Coolant mist and fine chips must stay out of a ball nut, and grease in, while the screw turns through it at up to 1,500 rpm; each end has a seal, 4,000 a year in all, and each may add 0.1 Nm of drag. From the recess floor, z outward: the recess is 51 mm across and 5 mm deep, with a groove 0.5 mm deep from z = 0.5 to 2.7 and a 6 mm wide round-ended notch at 237° reaching at least 29 mm radius, and behind it lies a 42 mm bore. The screw is 38 mm outside, with a right-hand groove of 10 mm lead, 33.9 mm at the root, its two 3.17 mm arcs centred at 90° on z = -0.25, and ridges rounded 0.2 mm.

A round lip would leave the groove open, so the opening copies the screw's whole section, 0.3 mm tight on the radius. It then fits at one angle only. A lug in the notch sets that angle and stops the seal turning with the screw.

A stiff ring with that much grip would drag. The lip is therefore 0.7 mm thick and hangs on a conical neck, 0.9 mm across, which bends to take up errors. A 0.6 mm gap at the neck's foot separates it from the rim. I expect about 10 N on the lip: 10 N × 0.2 × 0.019 m = 0.04 Nm, to be tested.

The rim is 0.2 mm oversize on the radius, and a bead, sloped on its leading side and square behind, snaps into the groove and holds the seal there. At 4.5 mm wide it stays below the nut's face.

TPU resists wear and stretches enough for the lip to strip off the mould's core. The mould parts at the bead.

The model, in CadQuery:

```python
"""Wiper."""

from math import acos, atan, cos, degrees, pi, radians, sin, sqrt, tan
import cadquery as cq

LEAD, PITCH_R = 10, 20
LEAD_ANGLE = degrees(atan(LEAD / (2 * pi * PITCH_R)))
BALL_D = 6
ARCH_R, CONTACT_ANGLE = 3.17, 38  # at rest; the rated thrust turns it to 43 degrees, with a contact from 22 to 65
ARCH_SHIFT = cq.Vector(cos(radians(CONTACT_ANGLE)), sin(radians(CONTACT_ANGLE)), 0) * (ARCH_R - BALL_D / 2)
ARCH_DEPTH = sqrt(ARCH_R**2 - ARCH_SHIFT.y**2) - ARCH_SHIFT.x
SCREW_D = 38
RIDGE_FILLET, RIDGE_RUN_OUT = 0.2, 8  # the arch reaches nearly 67 degrees
NUT_L = 70.5
TRACK_ANGLE = 90  # where the groove crosses the nut's middle
WIPER_D = 51
NOTCH_W = 6
NOTCH_ANGLE = 237
RECESS_DEPTH, LUG_AT = 5, 26  # the barrel's end has the same recess and wiper, and a notch no deeper than the lug
SNAP_Z = 0.5
SNAP_H = 0.5
NUT_END = NUT_L / 2
RECESS_Z = NUT_END - RECESS_DEPTH
DRAFT = 1
WIPER_W, WIPER_WALL = 4.5, 1.5
LIP_T, LIP_R, NECK_FOOT = 0.7, 21.5, 1  # a thin lip on a conical neck, which gives with about 10 N all round
NECK_T, NECK_GAP = 0.9, 0.6  # across the neck, and between its foot and the rim
LIP_GRIP, RIM_GRIP = 0.3, 0.2  # stretch over the screw, and squeeze in recess and notch
BEAD_TOP = 2.5  # of the bead, and of the lug that keeps the lip in step with the groove


def polar(radius, angle, z=0):
    return cq.Vector(radius * cos(radians(angle)), radius * sin(radians(angle)), z)


def screw_groove(plane):
    """The screw's arch as (r, across), rounded into the ridge on both sides."""
    centre = cq.Vector(PITCH_R + ARCH_SHIFT.x, -ARCH_SHIFT.y, 0)
    blend = degrees(acos((centre.x - SCREW_D / 2 + RIDGE_FILLET) / (ARCH_R + RIDGE_FILLET)))
    ridge = centre + polar(ARCH_R + RIDGE_FILLET, 180 - blend)
    edge_end = ridge + polar(RIDGE_FILLET, -RIDGE_RUN_OUT)
    points = [
        centre + polar(ARCH_R, 180 - blend / 2),
        centre + polar(ARCH_R, 180 - blend),
        ridge + polar(RIDGE_FILLET, -(blend + RIDGE_RUN_OUT) / 2),
        edge_end,
        edge_end + polar(1, 90 - RIDGE_RUN_OUT),
    ]
    flank_mid, flank, edge_mid, edge, end = [(p.x, p.y) for p in points]
    flank_mid_2, flank_2, edge_mid_2, edge_2, end_2 = [(p.x, -p.y) for p in points]
    root = (PITCH_R - ARCH_DEPTH, 0)
    return (
        cq.Workplane(plane)
        .moveTo(*root)
        .threePointArc(flank_mid, flank)
        .threePointArc(edge_mid, edge)
        .lineTo(*end)
        .lineTo(*end_2)
        .lineTo(*edge_2)
        .threePointArc(edge_mid_2, flank_2)
        .threePointArc(flank_mid_2, root)
        .close()
    )


def helical(section, start, turns, angle=0):
    """Turns of a section that stands square to the helix, from the height start at that angle."""
    turn = section.sweep(cq.Wire.makeHelix(LEAD, LEAD, PITCH_R), isFrenet=True).val()
    return [turn.moved(cq.Location((0, 0, start + k * LEAD), (0, 0, 1), angle)) for k in range(turns)]


def notch(width, at):
    middle = polar(at - width / 2, NOTCH_ANGLE)
    return cq.Workplane("XY").pushPoints([(middle.x, middle.y)]).slot2D(2 * width, width, NOTCH_ANGLE)


rim = WIPER_D / 2 + RIM_GRIP
neck, lip = rim - WIPER_WALL - NECK_GAP, WIPER_W - LIP_T
lean = (neck - LIP_R) / (WIPER_W - NECK_FOOT)

# the screw's own form, a little tight
square_to_helix = cq.Plane(
    origin=(-LIP_GRIP, 0, 0),
    xDir=(1, 0, 0),
    normal=(0, -cos(radians(LEAD_ANGLE)), -sin(radians(LEAD_ANGLE))),
)
grooves = helical(screw_groove(square_to_helix), -RECESS_Z % LEAD - 3 * LEAD, 4, TRACK_ANGLE)
core = cq.Workplane("XY").cylinder(2 * LEAD, SCREW_D / 2 - LIP_GRIP)
opening = cq.Workplane(obj=core.val().cut(*grooves)).clean()

lug = (
    notch(NOTCH_W + 2 * RIM_GRIP, LUG_AT)
    .extrude(BEAD_TOP)
    .cut(cq.Workplane("XY").circle(rim - WIPER_WALL / 2).extrude(BEAD_TOP))
)

wiper = (
    cq.Workplane("XZ")
    .polyline([
        (rim, 0), (rim, SNAP_Z), (rim + SNAP_H, BEAD_TOP - SNAP_H), (rim + SNAP_H, BEAD_TOP), (rim, BEAD_TOP), (rim, WIPER_W),
        (rim - WIPER_WALL + WIPER_W * tan(radians(DRAFT)), WIPER_W), (neck + NECK_GAP, NECK_FOOT), (neck, NECK_FOOT), (LIP_R, WIPER_W),
        (0, WIPER_W), (0, lip), (LIP_R - NECK_T + LIP_T * lean, lip), (LIP_R - NECK_T + WIPER_W * lean, 0),
    ])
    .close()
    .revolve(360, (0, 0, 0), (0, 1, 0))
    .union(lug)
    .cut(opening)
)

result = wiper
```
